At the knee of the lift linkage, a crank pushes up a link that lies beside it. Your pin joins the two. It is fixed in the crank and the link turns on it.

The crank is 20 mm thick with a 30 mm H7 bore. The link is 15 mm thick, and its middle lies 19.5 mm outward from the crank's middle. It has a dry lined bush of 20 mm bore, with a 1.5 mm flange toward the crank. Nothing supports the pin beyond the link.

With 600 kg off centre on the platform, the link bears on the pin with up to 9 kN. It turns by 52° about the pin at each stroke. The link has to come off for a new bush while the pin stays put. Four per robot, so 4,000 a year.

This pin overhangs on one side, so its seat matters more than its shank. The link levers at it with 9 kN × 19.5 mm = 175 N·m, and a loose seat would open at the edge and work. I make the seat 30.095 mm, which leaves 0.065 to 0.095 mm of press. By my estimate it stays shut up to 215 N·m at its loosest.

A 35 × 2 mm collar on the back sets the depth. The journal is 19.95 mm. At its root the load acts 9.5 mm out, which makes 86 N·m, or 110 MPa. The bush sees 9,000 / (20 × 15) = 30 MPa.

A 19 mm groove holds a standard circlip 0.5 mm outside the link. The end is chamfered by 1 mm to spare the bush's lining. The material is 42CrMo4, turned, hardened and ground, because the bush runs without grease.

The model, in CadQuery:

```python
"""Short pin."""

import cadquery as cq

PIN_D = 20
RUNNING_PLAY = 0.05
PIN_SEAT = 30
PIN_COLLAR = (35, 2)
KNEE_PRESS = 0.095
PLATE_20 = 20
PLATE_15 = 15
LINK_GAP = 2
CLIP_PLAY, CLIP_T, PIN_TIP = 0.5, 1.2, 4.5


def turned(profile):
    """A solid of revolution about Z from (radius, z) corners."""
    return cq.Workplane("XZ").polyline(profile).close().revolve(360, (0, 0), (0, 1))


def clip_at(link):
    """How far from the middle of a crank the circlip stands, behind a link so thick."""
    return PLATE_20 / 2 + LINK_GAP + link + CLIP_PLAY


def pin_journal(link):
    """From the seat's face outward, with a DIN 471 groove."""
    journal, groove, clip = (PIN_D - RUNNING_PLAY) / 2, PIN_D / 2 - 0.5, clip_at(link)
    end = clip + PIN_TIP
    return [
        (journal, PLATE_20 / 2),
        (journal, clip),
        (groove, clip),
        (groove, clip + CLIP_T + 0.1),
        (journal, clip + CLIP_T + 0.1),
        (journal, end - 1),
        (journal - 1, end),
        (0, end),
    ]


press = KNEE_PRESS
link = PLATE_15

seat, half, (collar, thick) = (PIN_SEAT + press) / 2, PLATE_20 / 2, PIN_COLLAR

result = turned(
    [
        (0, -half - thick),
        (collar / 2, -half - thick),
        (collar / 2, -half),
        (seat, -half),
        (seat, half - 0.5),
        (seat - 0.5, half),
    ]
    + pin_journal(link)
)
```
